- Carries a worm gear that aims cameras on an outdoor robot; the same unit serves two axes.
- Datum: the worm wheel's axis (z) and middle plane. The worm lies along y at x = 30.
- Wheel: 49.6 mm over its teeth. Its shaft runs in two 25 x 37 x 7 bearings, z = 11 to 18 and mirrored; a cover with a 53.96 pilot holds the lower one.
- Worm: 13.6 outside. Thrust bearing 6 x 19 x 6 at y = 21 to 27, under a cap with a 21 pilot. Bearing 8 x 16 x 5 at y = -19.5 to -14.5 must slide along x, 0.3 toward the wheel and 0.1 away, under a 4.8 mm spring.
- Motor at the -y end: pilot 22, M3 on 31 square, coupling 15 in diameter.
- Mounts: M4 at x = -38 and 44, y = ±18 below; or M4 at x = -36 and -14, z = ±12 on the motor's end.
- Tilt stops: two M4 screws on top, with 7 mm heads, 24 from the wheel's axis. They catch a 4 mm pin in the shaft at 93 degrees either way from +y. Pan has none.
- Room: x ±53, y up to 38.
- Torque 5 N m peak, 8 if forced.
- Yearly need: 160.

Two crossing bores at an exact distance call for a solid block, so I mill it from 6061: 96 x 71 x 44 mm. At 8 N m the worm pushes with 8 / 0.024 = 333 N, which the thrust seat takes in one sense of turning and the cap in the other.

All wheel bores are cut from the cover's side. First comes 54 mm, which clears the teeth by 2.2, then the bearing seat, then a 34 mm lip that stops the bearing. The worm's bores get smaller from both ends toward a 15 mm hole, so the worm passes through and each tool has a free way in.

The sliding bearing gets an oblong seat, 16.02 wide with 0.4 of travel. A hole from the side holds its spring, and an M6 thread above it takes the screw that loads it. The thrust seat's depth is held to 0.02, because the ring behind it must be free to rock.

An M5 hole over the worm's thread is for grease. Threads below, on top and at the motor's end let one housing serve both axes.

CAD program (CadQuery, mm):

```python
"""Gear housing."""

import math
import cadquery as cq

PITCH = {3: 0.5, 4: 0.7, 5: 0.8, 6: 1, 14: 1}
FIT = 0.04  # play of a pilot
PRESS = 0.02  # interference of keys, pins and small bearings
LEAD_IN = 0.5
WAYS = {"+X": (1, 0, 0), "-X": (-1, 0, 0), "+Y": (0, 1, 0), "-Y": (0, -1, 0), "+Z": (0, 0, 1), "-Z": (0, 0, -1)}
SIDES = (-1, 1)


def sin(degrees):
    return math.sin(math.radians(degrees))


def cos(degrees):
    return math.cos(math.radians(degrees))


def tan(degrees):
    return math.tan(math.radians(degrees))


def ring_of(pcd, count, start=0):
    return [(pcd / 2 * cos(start + 360 * k / count), pcd / 2 * sin(start + 360 * k / count)) for k in range(count)]


def grid(dx, dy, x=0, y=0):
    return [(x + i * dx / 2, y + j * dy / 2) for i in SIDES for j in SIDES]


def spots(way, level, at):
    """Places on a face, with z looking out of it."""
    k = "XYZ".index(way[1])
    return [cq.Plane(origin=(*p[:k], level, *p[k:]), normal=WAYS[way]).location for p in at]


def drilled(way, level, at, d, depth, tap):
    """Blind holes with a drill point, widened to tap (diameter, depth) at the mouth."""
    tool = (
        cq.Workplane("XZ")
        .polyline([
            (0, 0), (tap[0] / 2, 0), (tap[0] / 2, -tap[1]), (d / 2, -tap[1]),
            (d / 2, -depth), (0, -depth - d / 2 / tan(59)),
        ])
        .close()
        .revolve(360, (0, 0, 0), (0, 1, 0))
        .val()
    )
    return cq.Workplane("XY").newObject([tool.moved(place) for place in spots(way, level, at)])


def tapped(m, way, level, at, depth):
    return drilled(way, level, at, m - PITCH[m], depth + 3 * PITCH[m], (m, depth))


TILT_STOP = 93
MOTOR_BEARING = (8, 16, 5)
HEAD_BEARING = (25, 37, 7)
WORM_BEARING = (6, 19, 6)
MODULE = 0.8
TEETH = 60
WORM_D = 12
WORM_X = (MODULE * TEETH + WORM_D) / 2
GEAR_HALF = 22
GEAR_LEFT = -44
GEAR_RIGHT = 52
GEAR_REAR = -39
GEAR_FRONT = 32
GEAR_ROOM = 54
GEAR_SEAT = 11
GEAR_LIP = 34
HEAD_SEAT_R = (HEAD_BEARING[1] - PRESS) / 2
HEAD_SEAT_END = GEAR_SEAT + HEAD_BEARING[2]
GEAR_INSIDE = [
    (0, -GEAR_HALF),
    (GEAR_ROOM / 2 + LEAD_IN, -GEAR_HALF),
    (GEAR_ROOM / 2, -GEAR_HALF + LEAD_IN),
    (GEAR_ROOM / 2, GEAR_SEAT),
    (HEAD_SEAT_R + LEAD_IN, GEAR_SEAT),
    (HEAD_SEAT_R, GEAR_SEAT + LEAD_IN),
    (HEAD_SEAT_R, HEAD_SEAT_END),
    (GEAR_LIP / 2 + LEAD_IN, HEAD_SEAT_END),
    (GEAR_LIP / 2, HEAD_SEAT_END + LEAD_IN),
    (GEAR_LIP / 2, GEAR_HALF - LEAD_IN),
    (GEAR_LIP / 2 + LEAD_IN, GEAR_HALF),
    (0, GEAR_HALF),
]
STEPPER_PITCH = 31
STEPPER_PILOT = 22
WORM_ROOM, THRUST_Y, WORM_CAP_PILOT, GREASE_Y = 15, 21, 21, 0
TAKE_UP_BEARING, TAKE_UP_Y, WORM_TAKE_UP, WORM_BACK_OFF = MOTOR_BEARING, -19.5, 0.3, 0.1
WORM_SHOULDER = TAKE_UP_Y + TAKE_UP_BEARING[2]
SPRING_Y = TAKE_UP_Y + TAKE_UP_BEARING[2] / 2
TAKE_UP_SEAT, TAKE_UP_MOUTH, TAKE_UP_FLOOR = TAKE_UP_BEARING[1] + FIT / 2, TAKE_UP_Y - 1.5, WORM_SHOULDER + 1
COUPLING_ROOM = 19
GEAR_COVER_SCREWS, GEAR_FEET, STAND_SCREWS = ring_of(62, 3, 30), [(x, y) for x in (-38, 44) for y in (-18, 18)], grid(22, 24, -25)
WORM_CAP_SCREWS = [(WORM_X, -15), (WORM_X, 15)]
TILT_STOP_R = 24
TILT_PIN_D = 4
TILT_STOP_ANGLE = TILT_STOP + math.degrees(math.asin((TILT_PIN_D + 7) / 2 / TILT_STOP_R))
TILT_STOPS = [(s * TILT_STOP_R * sin(TILT_STOP_ANGLE), TILT_STOP_R * cos(TILT_STOP_ANGLE)) for s in SIDES]

housing = (
    cq.Workplane("XY", origin=((GEAR_LEFT + GEAR_RIGHT) / 2, (GEAR_REAR + GEAR_FRONT) / 2, 0))
    .box(GEAR_RIGHT - GEAR_LEFT, GEAR_FRONT - GEAR_REAR, 2 * GEAR_HALF)
    .edges("|Z")
    .fillet(3)
)
housing = housing.cut(cq.Workplane("XZ").polyline(GEAR_INSIDE).close().revolve(360, (0, 0, 0), (0, 1, 0)))

# The oblong seat
take_up_seat = (
    cq.Workplane("XZ", origin=(WORM_X + (WORM_BACK_OFF - WORM_TAKE_UP) / 2, TAKE_UP_MOUTH, 0))
    .slot2D(WORM_BACK_OFF + WORM_TAKE_UP + TAKE_UP_SEAT, TAKE_UP_SEAT)
    .extrude(TAKE_UP_MOUTH - TAKE_UP_FLOOR)
)
housing = housing.cut(take_up_seat)

# Worm bores
rear = cq.Workplane("XZ", origin=(WORM_X, GEAR_REAR, 0))
front = cq.Workplane("XZ", origin=(WORM_X, GEAR_FRONT, 0))
housing = (
    housing
    .cut(rear.circle((STEPPER_PILOT + FIT) / 2).extrude(-3))
    .cut(rear.circle(COUPLING_ROOM / 2).extrude(GEAR_REAR - TAKE_UP_MOUTH))
    .cut(rear.circle(WORM_ROOM / 2).extrude(GEAR_REAR - GEAR_FRONT))
    .cut(front.circle((WORM_BEARING[1] + FIT / 2) / 2).extrude(GEAR_FRONT - THRUST_Y))
    .cut(front.circle(WORM_CAP_PILOT / 2).extrude(GEAR_FRONT - THRUST_Y - WORM_BEARING[2] + 0.3))
)

# Lead-ins of the stepper pilot and the oblong seat
housing = housing.faces("<Y").edges("%CIRCLE").chamfer(LEAD_IN)
housing = housing.edges(
    cq.selectors.BoxSelector(
        (WORM_X - 9, TAKE_UP_MOUTH - 0.1, -9),
        (WORM_X + 9, TAKE_UP_MOUTH + 0.1, 9),
        boundingbox=True,
    )
).chamfer(LEAD_IN)

# Screw holes, grease hole and spring hole
housing = (
    housing
    .cut(tapped(3, "-Z", -GEAR_HALF, GEAR_COVER_SCREWS, 7))
    .cut(tapped(4, "-Z", -GEAR_HALF, GEAR_FEET, 8))
    .cut(tapped(4, "+Z", GEAR_HALF, TILT_STOPS, 7))
    .cut(tapped(3, "-Y", GEAR_REAR, grid(STEPPER_PITCH, STEPPER_PITCH, WORM_X), 7))
    .cut(tapped(4, "-Y", GEAR_REAR, STAND_SCREWS, 7.5))
    .cut(tapped(3, "+Y", GEAR_FRONT, WORM_CAP_SCREWS, 7))
    .cut(cq.Workplane("YZ", origin=(GEAR_RIGHT, GREASE_Y, 0)).circle(5 / 2).extrude(-15.5))
    .cut(drilled("+X", GEAR_RIGHT, [(SPRING_Y, 0)], 5, 15, (6, 8.5)))
)

result = housing
```
